Two joints in an attic ladder's arm need an axle, and one design should serve both, at 100,000 a year. In each, a front bar 5.5 mm thick with an 8.2 mm bore must turn freely, while the parts behind it are clamped tight. In the first joint those are a 0.5 mm shim and a 5.5 mm bar; in the second, a 3 mm washer and a 3 mm bar. Their holes are 6.2 to 6.4 mm. The worst pull across the joint is 500 N, and its line runs 20 mm in front of the turning bar's middle, so it also tilts the bar. There is no grease, and some condensation.

Both clamped stacks are 6 mm thick, so a single grip length fits. The turning bar needs a shoulder: 8 mm across and 5.7 mm long, for 0.2 mm of play on the diameter and along the axis. Below it a 6 mm shank passes through the stack, and its tail is spun to 9 × 2 mm.

The spinning force ends at the shoulder's ledge, so the front bar stays loose.

Shear is low: 500 N / 28 mm² = 18 MPa. The tilt is the harder load. It works on the head and tail, and needs a test.

The 11 mm head is 3 mm high, with an oval top and a 0.8 mm rim, and overlaps the bore by 1.4 mm all round. C10C wire is cold headed, tumbled and zinc plated.

The part in FreeCAD (millimetres):

```python
"""Link rivet."""

import FreeCAD as App
import Part
from FreeCAD import Vector

bar_t = 5.5
shim_t = 0.5
end_play = 0.2  # along a shoulder, whose length is held to 0.05 either way
neck_r = 0.2
rivet_head_d = 11
rivet_head_h = 3
rivet_rim = 0.8
rivet_shoulder_d = 8
rivet_shank_d = 6
rivet_tail_d = 9
rivet_tail_h = 2
shoulder_l = bar_t + end_play
rivet_grip = shim_t + bar_t  # the same as the 3 mm washer and 3 mm bar


def stem(shoulder_d, shank_d, grip, tail_d, tail_h):
    """A rivet below its head: shoulder, shank and spun tail."""
    tail = Part.makeCylinder(tail_d / 2, tail_h, Vector(0, 0, -shoulder_l - grip - tail_h))
    bottom_edge = min(tail.Edges, key=lambda e: e.CenterOfMass.z)
    tail = tail.makeFillet(tail_h / 2, [bottom_edge])
    shank = Part.makeCylinder(shank_d / 2, grip, Vector(0, 0, -shoulder_l - grip))
    shoulder = Part.makeCylinder(shoulder_d / 2, shoulder_l, Vector(0, 0, -shoulder_l))
    return tail.fuse(shank).fuse(shoulder)


# domed head, its crown level at the axis
crown_h = rivet_head_h - rivet_rim
crown_r = ((rivet_head_d / 2) ** 2 + crown_h**2) / (2 * crown_h)

crown = Part.makeSphere(crown_r, Vector(0, 0, rivet_head_h - crown_r))
head = Part.makeCylinder(rivet_head_d / 2, rivet_head_h).common(crown)

rivet = head.fuse(
    stem(rivet_shoulder_d, rivet_shank_d, rivet_grip, rivet_tail_d, rivet_tail_h)
).removeSplitter()

# the neck is the edge where the shoulder meets the head
neck = [
    e
    for e in rivet.Edges
    if not e.Degenerated
    and isinstance(e.Curve, Part.Circle)
    and abs(e.Curve.Center.z) < 1e-4
    and abs(e.Curve.Radius - rivet_shoulder_d / 2) < 1e-4
]
rivet = rivet.makeFillet(neck_r, neck)

result = rivet
Part.show(result)
```
